A hook-and-loop strap, 10.5 mm wide and 0.8 mm thick, holds two battery packs on a small quadcopter, and this piece lets the pilot pull it tight and fold it back on itself. One end of the strap is sewn round one side of the piece for good, while the free end passes through it and returns over the opposite side each time the packs are changed. The packs pull with 1.3 N in flight, the piece gets knocked in crashes outdoors, and we need 20,000 a year.

A plain frame with one slot does both jobs: the sewn end goes round one bar and the free end turns over the other. The slot is 11.6 x 3.2 mm. That gives the strap 1.1 mm of side play, and both layers, 1.6 mm together, pass with room to thread the free end by hand.

Flight load hardly matters: 1.3 N on a bar 3.9 mm wide and 2.8 mm thick is under 1 MPa. Knocks and handling set the size, 17.4 x 11 mm overall, and PA6 is tough enough for them. Edges are rounded by 1.0 mm, in the slot too, so that the strap slides and doesn't fray. The piece is the same on both faces, so a two-plate mould parts in its middle plane, with the gate on the bar that the sewn end hides. A narrow band stands 0.2 mm proud round the rim.

CAD program (CadQuery, mm):

```python
"""Buckle."""

import cadquery as cq

BUCKLE_L, BUCKLE_H, BUCKLE_T, BUCKLE_SLOT, BUCKLE_CORNER, BUCKLE_EDGE = 17.4, 11, 2.8, (11.6, 3.2), 3.4, 1.0
BUCKLE_RIM, BUCKLE_RIM_T = 0.2, 0.8  # a band round its edge

slot = cq.Workplane("XY").box(*BUCKLE_SLOT, BUCKLE_T).edges("|Z").fillet(0.5)
buckle = (
    cq.Workplane("XY")
    .box(BUCKLE_L - 2 * BUCKLE_RIM, BUCKLE_H - 2 * BUCKLE_RIM, BUCKLE_T)
    .edges("|Z")
    .fillet(BUCKLE_CORNER - BUCKLE_RIM)
    .cut(slot)
    .faces("|Z")
    .edges()
    .fillet(BUCKLE_EDGE)
)

opening = (
    cq.Workplane("XY")
    .box(BUCKLE_L - 2 * BUCKLE_EDGE, BUCKLE_H - 2 * BUCKLE_EDGE, BUCKLE_T)
    .edges("|Z")
    .fillet(BUCKLE_CORNER - BUCKLE_EDGE)
)
rim = (
    cq.Workplane("XY")
    .box(BUCKLE_L, BUCKLE_H, BUCKLE_RIM_T + 4 * BUCKLE_RIM)
    .edges("|Z")
    .fillet(BUCKLE_CORNER)
    .faces("|Z")
    .edges()
    .chamfer(2 * BUCKLE_RIM)
    .cut(opening)
)

result = buckle.union(rim)
```
